A spraying drone's arms fold on hinge blocks, two to a cross frame. This part closes the top of the frame; a deck 60 mm below closes the bottom. Datum: the frame's middle, u away from the tank, v sideways, in mm.

- Each hinge block offers M5 threads at (-17.7, 155.7), (14.4, 199.2), (-39.8, 218.7) and (-102.5, 141), mirrored on the other side.
- A cross beam offers M4 threads at u -83.5, v 0 and ±110.
- M3 screws from above must find a thread in this part at (-57, ±52).
- Lift on the two arms puts up to 3.1 kN along v through the part.
- Rain, spray and fertiliser reach it.
- 600 a year.

The part is a flat flange in tension or compression, so a laser-cut 3 mm plate of 6061-T6 does the job without a tool, and anodising protects it. Its waist runs from u -89 to -18. Less the 4.5 mm beam hole, that leaves 66.5 x 3 mm, and 3.1 kN makes about 16 MPa.

The stress gathers where the waist widens towards each arm, and the load changes with every gust. I give that inside corner a radius of 50 mm, and 20 mm at the tab that reaches back over the hinge's tail. Clearance holes of 5.5 and 4.5 mm suit the M5 and M4 screws. The two M3 holes are tapped straight into the plate: 3 mm gives six turns of thread, and no loose nut is needed inside the closed frame.

The model, in CadQuery:

```python
"""Tie plate."""

import cadquery as cq

SIDES = (1, -1)
CLEAR = {3: 3.4, 4: 4.5, 5: 5.5, 6: 6.6}
HINGE_Y = 220
ARM_ANGLE = 53
ROOT = cq.Location((0, HINGE_Y, 0), (0, 0, 1), ARM_ANGLE)
PLATE = 3
BEAM_U = -89
BEAM_SCREWS = [(BEAM_U + 5.5, v) for v in (-110, 0, 110)]
TIE_EDGE, TIE_SCREWS = -18, [(-57, s * 52) for s in SIDES]
TIE_NECK_R = 50
TAB_R = 20
TAIL_U = (-119, -80)
TAIL_V = 132
RAIL_Y = 150
RAIL_T = 12


def to_frame(x, y):
    return (ROOT * cq.Location((x, y, 0))).toTuple()[0][:2]


def mirrored(half):
    return half + [(p[0], -p[1], *p[2:]) for p in half[::-1] if p[1]]


HINGE_SCREWS = [(-62, -24.5), (-8, -24), (-25, 31)]
CORNER_SCREWS = [to_frame(*p) for p in HINGE_SCREWS] + [(-102.5, 141)]


def prism(points, height):
    """A polygon; a third number rounds that corner."""
    body = cq.Workplane("XY").polyline([p[:2] for p in points]).close().extrude(height)
    for p in points:
        if len(p) > 2 and p[2]:
            corner = cq.selectors.NearestToPointSelector((p[0], p[1], height / 2))
            body = body.edges("|Z").edges(corner).fillet(p[2])
    return body


def holes(d, points):
    return cq.Workplane("XY").pushPoints(points).circle(d / 2).extrude(PLATE)


def plate(front_edge, neck_r, back_edge):
    """A cross frame's plate with the holes that all share."""
    over_hinge = [
        (*to_frame(x, y), r)
        for x, y, r in ((-70, -30, neck_r), (-1, -30, 3), (-1, 14, 3), (-14, 26, 6), (-14, 38, 3), (-31, 38, 5))
    ]
    return (
        prism(mirrored(front_edge + over_hinge + back_edge), PLATE)
        .cut(holes(CLEAR[5], mirrored(CORNER_SCREWS)))
        .cut(holes(CLEAR[4], BEAM_SCREWS))
    )


PLATE_BACK = [
    (TAIL_U[1], RAIL_Y + RAIL_T, 10),
    (TAIL_U[0], RAIL_Y + RAIL_T, 4),
    (TAIL_U[0], TAIL_V, 3),
    (BEAM_U, TAIL_V, TAB_R),
]

result = plate([(TIE_EDGE, 125)], TIE_NECK_R, PLATE_BACK).cut(holes(3, TIE_SCREWS))
```
